Where a grounding cable enters its junction block, this part pulls the cable's ferrule into its seat and keeps bending away from the crimp.

Datum: the ferrule's axis is X, with x = 0 at the centre of the pull and the cable leaving toward -X.

- Ferrule: 14 mm barrel from x = 28.5 to -21.5; 20 mm shroud from -24.5 to -32.5; then 18.5 mm jacket.
- Block: pocket 21 mm long (x) and 33 wide, floor at z = -16.5; hole 17.5 mm straight down; underside at z = -24, where a 3.5 mm spring washer and a 14.8 mm M16 nut sit.
- The block's top is at z = -3 and its edge at about x = -26. Ribs up to z = 5 stand about 9.4 mm either side of the axis.
- 12 kN of pull from the nut; 1 kN sideways from the cable in any direction.
- Outdoors, dragged about. 6,000 a year.

Two jobs meet here, pulling down and supporting the cable, and I cast them as one piece so no joint can work loose. Sand casting in aluminium bronze lets a core form the cable's passage, and the yield is about 250 MPa.

The eye is 28 mm across and 17 long, drilled 14.5 for the barrel. Its two sides share 12 kN over about 210 mm², or 57 MPa. The M16 stud ends at z = -45, which takes washer and nut with about 3 mm over.

The collar sits at x = -38 to -56 with a 22 mm bore and a flared mouth, so the jacket bends against a flared edge beyond the shroud. The arm to it is 16 mm wide, which fits between the ribs, and rises to z = 22, deepest where the cable bends it. I estimate that it yields at about 2 kN on the collar, to be tested. Its upper sides are bevelled.

The model, in CadQuery:

```python
"""Eye bolt."""

from math import radians, tan
import cadquery as cq

SAND_DRAFT = 2
PLAIN_TIP = 28.5
PLAIN_L = 61
SHROUD_L = 8
JACKET_END = SHROUD_L - PLAIN_L
RING_R, RING_L, EYE_BORE = 14, 17, 14.5
COLLAR_FROM, COLLAR_TO, COLLAR_R, COLLAR_BORE = -56, -38, 15, 22
ARM_TIP, ARM_W, ARM_FLAT, ARM_UNDER, ARM_EAVES, ARM_TOP = 18.5, 16, 6.5, 3, 13, 22
ARM_BACK = [(COLLAR_FROM + 1, COLLAR_R + 0.5), (COLLAR_TO - 2, ARM_TOP), (0, ARM_TOP), (ARM_TIP, ARM_EAVES + 1)]  # deepest where the cable bends it
BOLT_D = 16
BOLT_BOSS = 16.6
BOLT_FROM = -14.5
BOLT_END = -45


def slope(angle):
    return tan(radians(angle))


def half_ring(radius, start, end, edge):
    """A round boss along X, with ends that have draft from the parting at y = 0."""
    lean = (radius + 1) * slope(SAND_DRAFT)
    ends = (
        cq.Workplane("XY")
        .polyline([(start, 0), (end, 0), (end - lean, -radius - 1), (start + lean, -radius - 1)])
        .close()
        .extrude(2 * radius, both=True)
    )
    return (
        cq.Workplane("YZ")
        .circle(radius)
        .extrude(-2 * COLLAR_FROM, both=True)
        .intersect(ends)
        .edges()
        .filter(lambda e: e.geomType() == "ELLIPSE")
        .fillet(edge)
    )


def half_arm():
    """A bar with bevelled sides; its flat crest flares where the back falls to the collar and to the tip."""
    heel = (ARM_BACK[0][0], ARM_UNDER)
    side = (
        cq.Sketch()
        .polygon([heel, (ARM_TIP, ARM_UNDER), *reversed(ARM_BACK), heel])
        .vertices(">Y")
        .fillet(40)
    )
    bevel = (
        cq.Workplane("YZ")
        .polyline([
            (ARM_FLAT / 2 - ARM_W, 2 * ARM_EAVES - ARM_TOP),
            (ARM_W / 2 - ARM_FLAT, 2 * ARM_TOP - ARM_EAVES),
            (ARM_FLAT / 2 - ARM_W, 2 * ARM_TOP - ARM_EAVES),
        ])
        .close()
        .extrude(-2 * COLLAR_FROM, both=True)
    )
    return cq.Workplane("XZ").placeSketch(side).extrude(ARM_W / 2, taper=SAND_DRAFT).cut(bevel)


def eye_bolt_head():
    """Eye, arm and collar as cast."""
    return (
        half_ring(RING_R, -RING_L / 2, RING_L / 2, 3)
        .union(half_ring(COLLAR_R, COLLAR_FROM, COLLAR_TO, 0.8))
        .union(half_arm())
        .mirror("XZ", union=True)
    )


def collar_bore():
    """The cored room for the jacket and the ferrule's shroud, as (x, radius); its mouth is flared."""
    r, shroud = COLLAR_BORE / 2, PLAIN_TIP + JACKET_END
    return [(COLLAR_FROM - 1, r + 1.2), (COLLAR_FROM + 3, r), (shroud, r), (shroud + 8, r - 5)]


r = BOLT_D / 2
shank = (
    cq.Workplane("XZ")
    .polyline([(0, 0), (BOLT_BOSS / 2, 0), (BOLT_BOSS / 2, BOLT_FROM), (r, BOLT_FROM), (r, BOLT_END + 1.2), (r - 1.2, BOLT_END), (0, BOLT_END)])
    .close()
    .revolve(360, (0, 0, 0), (0, 1, 0))
)
eye = cq.Workplane("YZ").circle(EYE_BORE / 2).extrude(-COLLAR_FROM, both=True)
room = (
    cq.Workplane("XY")
    .polyline([*collar_bore(), (collar_bore()[-1][0], 0), (collar_bore()[0][0], 0)])
    .close()
    .revolve(360, (0, 0, 0), (1, 0, 0))
)

result = eye_bolt_head().union(shank).cut(eye).cut(room)
```
